- Outer side plate of a vehicle's track frame. It holds the roller axles' outer ends and guides the idler. 300 a year.
- Datum: y from midway between the wheel axes, z from the ground.
- 20 mm axles at y ±105 and ±315, z 112, and at y 0, z 234.
- Idler bushes, 32 mm, slide at z 176 from y −592 to −531. The plate stops them at both ends.
- Two 50 mm square cross tubes butt on its inner face at y ±210, z 135.
- Two 10 mm plates butt there too, at y −230 and −190. A 24 mm spanner must reach the tension nuts on their outer faces, at z 176.
- Four M8 cover posts at y ±360, z 96 and 256, are drilled and tapped in place.
- Room: z 50 to 300 inside the track. Beyond y 430 a sprocket must come off sideways.
- Worst load: 1.8 kN upward at the idler, in mud.

Everything this plate does lies in one plane, so it is a flat laser-cut blank of 6 mm S355 with no machining.

It is 188 mm high, tapers to a rounded nose round the idler, and ends at y 395, clear of the sprocket. The idler slot is 93 × 32.5 mm: 61 mm of travel plus the 32 mm bush, so its ends are the stops. Axle holes are 20.3 mm, which a laser holds without reaming.

Windows from z 152 to 254 let the spanner in on both sides of the cross tube, and a 54 mm web is left between them for the tube and plates to butt on. The other half has the same windows, which let mud out.

The worst section is at the window's edge. There 1.8 kN acts 355 mm away, and 640 N m on about 14,400 mm³ gives 44 MPa.

Behind each cover post a 9 mm hole lets drill and tap run out.

The model, in build123d:

```python
"""Outer rail."""

from build123d import *

SIDES = (1, -1)  # toward the drive end, toward the idler
pitch = 72
span_links = 16
wheel_y = span_links * pitch / 2
lug_r = 170
path_r = 128
roller_ys = (-315, -105, 105, 315)
roller_drop = 6  # the road rollers carry on hard ground, so that a turn scrubs only the middle of the track
axis_z = lug_r + roller_drop
plate_t = 6
cover_screws = [(y, z) for y in (-360, 360) for z in (-80, 80)]
rail_h = 188
nose_r = 50
taper_y = 420
outer_end = 395
spanner_windows = ([(60, 183), (237, 300)], (152, 254))  # outer rail: a spanner swings 50 degrees on each tension nut
ROLLER = dict(r=70, hub=32, bearing=(20, 47, 14), groove=(49.5, 1.85), clip=1.75, sleeve=(26, 21, 45), spacer=28, thread=(16, 2), hexagon=27)  # 6204, DIN 472
IDLER = dict(r=path_r, hub=35, bearing=(25, 52, 15), groove=(55, 2.15), clip=2, sleeve=(32, 26, 50), spacer=32, thread=(20, 2.5), hexagon=30)  # 6205, DIN 472
roller_places = [(y, axis_z - roller_drop - path_r + ROLLER["r"]) for y in roller_ys] + [(0, axis_z + path_r - ROLLER["r"])]
laser_play = 0.3
slack, tighten = 45, 16  # to fit the track, and to take up 1% of its length as it wears
bush_d = IDLER["sleeve"][0]
slot_play = 0.5


def rail_blank(tail, axle_hole, windows):
    """The plate without its cover posts' holes; the brief's y and z are drawn as x and y. tail: the corners of the drive end, from below."""
    nose_y, low, high = -wheel_y - tighten - nose_r, axis_z - rail_h / 2, axis_z + rail_h / 2
    with BuildSketch() as blank:
        Polygon((nose_y, axis_z + nose_r), (nose_y, axis_z - nose_r), (-taper_y, low), *tail, (-taper_y, high), align=None)
        fillet(blank.vertices().group_by(Axis.X)[0], 35)
        fillet(blank.vertices().group_by(Axis.X)[-1], 12)
        with Locations((-wheel_y + (slack - tighten) / 2, axis_z)):
            SlotOverall(slack + tighten + bush_d, bush_d + slot_play, mode=Mode.SUBTRACT)
        with Locations(*roller_places):
            Circle(axle_hole / 2, mode=Mode.SUBTRACT)
        spans, (z0, z1) = windows
        for y0, y1 in spans:
            with Locations(*[(s * (y0 + y1) / 2, (z0 + z1) / 2) for s in SIDES]):
                RectangleRounded(y1 - y0, z1 - z0, 8, mode=Mode.SUBTRACT)
    return blank.sketch


blank = rail_blank([(outer_end, axis_z - rail_h / 2), (outer_end, axis_z + rail_h / 2)], ROLLER["bearing"][0] + laser_play, spanner_windows)
with BuildPart() as part:
    with BuildSketch():
        add(blank)
        with Locations(*[(y, axis_z + z) for y, z in cover_screws]):
            Circle(9 / 2, mode=Mode.SUBTRACT)  # drill and tap run out here behind each stand-off
    extrude(amount=plate_t)

result = part.part
```
